Design the turning part of an inductive sensor that tells a motor where it stands within one full turn.

A second sensor gives fine readings that repeat 132 times a turn. This one only has to show which repeat it is, so its signal needs exactly one cycle a turn. The fixed core round it has a plain bore of 66.6 mm and is fed at 6 kHz.

The part sits on a ground shaft 46.98 mm across, which centres it. A 3 mm pin at 27.5 mm radius, 17.5°, sets its angle, and it must not go on in any other position. Six M2.5 screws on a 56 mm circle, the first at 0°, clamp it. Top speed is 240 rpm.

Six pieces are bonded into one rotor about 2 mm high: 12,000 a year.

One cycle a turn needs no teeth and no winding on the rotor. A round disc set off centre is enough: the air gap widens and narrows once as it turns.

Once ground, the disc is 63.2 mm across and its centre lies 1.2 mm from the shaft's, toward the pin. The gap to the 66.6 mm bore is 1.7 mm on average and runs from 0.5 to 2.9 mm, a strong signal with no risk of touching.

Sheets of M270-35A, 0.35 mm thick and phosphated, keep eddy currents low at 6 kHz. They are stamped in a progressive die and bonded, and the 47 mm bore is then ground to the shaft, and the outside in the same holding. A sheet punched to the finished 47 and 63.2 mm would leave nothing to grind, so the die punches the bore at 46.8 mm and the outside at 63.4 mm, which leaves 0.1 mm a side on each.

The pin's hole is a radial slot 3.02 mm wide, so the shaft alone centres the rotor. There is only one slot, so it goes on one way. On the narrow side, grinding leaves 1 mm of steel outside the nearest 2.9 mm screw hole.

The part in CadQuery (millimetres):

```python
"""Coarse rotor lamination, as punched."""

from math import cos, radians, sin
import cadquery as cq

CLEARANCE = {2.5: 2.9, 3: 3.4, 4: 4.5}  # ISO 273 medium
SHAFT_D = 47
HUB_PCD, HUB_SCREWS = 56, 6  # the M2.5 screws that clamp the rotor
HUB_DOWEL_D = 3
HUB_DOWEL_R, HUB_DOWEL_ANGLE = 27.5, 17.5  # place of the pin that sets the rotor's angle
DOWEL_GRIP = 0.02  # a dowel's hole is so much under size where it is pressed into steel, and over size where it locates
DOWEL_ROOM = 0.2  # play at each end of the dowel's slot
LAMINATION = 0.35
ROTOR_BORE = SHAFT_D  # as ground
COARSE_D = 63.2  # as ground
GRIND_STOCK = 0.1  # left by the die on each side of the bore and the outside
COARSE_THROW = 1.2


def polar(r, angle):
    return (r * cos(radians(angle)), r * sin(radians(angle)))


HUB_DOWEL = polar(HUB_DOWEL_R, HUB_DOWEL_ANGLE)


def dowel_slot(d):
    """Length and width of a radial slot: it clocks a core and leaves the centring to its pilot."""
    width = d + DOWEL_GRIP
    return width + 2 * DOWEL_ROOM, width


def resolver_rotor_sheet(disc):
    """The dowel's slot lets it go on one way only."""
    length, width = dowel_slot(HUB_DOWEL_D)
    return (
        disc.moveTo(0, 0)
        .circle(ROTOR_BORE / 2 - GRIND_STOCK)
        .polarArray(HUB_PCD / 2, 0, 360, HUB_SCREWS)
        .circle(CLEARANCE[2.5] / 2)
        .moveTo(*HUB_DOWEL)
        .slot2D(length, width, HUB_DOWEL_ANGLE)
        .extrude(LAMINATION)
    )


disc = cq.Workplane("XY").moveTo(*polar(COARSE_THROW, HUB_DOWEL_ANGLE)).circle(COARSE_D / 2 + GRIND_STOCK)

result = resolver_rotor_sheet(disc)
```
